A 3 kg underwater battery pack slides into its vehicle along an anodised aluminium channel. Two of these parts, one near each end of the pack, guide it.

- Pack: aluminium tube, 116 mm outside. At each place there is a radial M2.5 thread through the wall; behind it a blind seat in the end cap, 2.9 mm wide, ends 5.4 mm below the tube's surface. Whatever enters that seat also locks the cap
- Channel: 10.4 mm wide, walls 4.2 mm high, floor 5.4 mm from the tube's surface, with 4 mm holes every 10 mm along its middle
- Load: up to 30 N on one part while the pack is half out
- Sand and salt water; nothing may scratch the channel
- Quantity: 2,000 a year

Acetal slides on anodised aluminium without grease and hardly swells in water. A round button needs no alignment when it is fitted, and at 2,000 a year it is quickly turned from bar.

It is 10 mm across, which leaves 0.2 mm on each side in the channel, and 5.2 mm high, 0.2 mm short of the floor. A 1 mm chamfer round the sole helps it past sand and into the channel. The flat top touches the tube along a line; the gap at its edges is only 5²/(2 × 58) = 0.2 mm.

One M2.5 × 10 countersunk screw holds it. The screw reaches 5.1 mm below the tube's surface, into the cap's seat, so it locks the cap as well. Its head lies 0.3 mm below the sole and can't scratch the channel. The flat of the sole left round it is about 20 mm², so 30 N gives 1.5 MPa. Midway between two holes of the floor only 16 mm² bear, which makes it 1.9 MPa.

CAD program (CadQuery, mm):

```python
"""Battery shoe, drawn upside down: z = 0 lies on the tube's surface, and the sole is on top.
HULL_R and RUNNER_FLOOR are measured from the pack's axis."""

import cadquery as cq

HULL_R = 58

RUNNER_FLOOR = -63.4
SHOE_D = 10
SHOE_H = -RUNNER_FLOOR - HULL_R - 0.2
SHOE_SINK = 0.3  # the screw's head lies below the sole

result = (
    cq.Workplane("XY")
    .circle(SHOE_D / 2)
    .extrude(SHOE_H)
    .faces(">Z")
    .edges()
    .chamfer(1)
    .faces(">Z")
    .workplane()
    .cskHole(2 * 1.45, 2 * (2.8 + SHOE_SINK), 90)
)
```
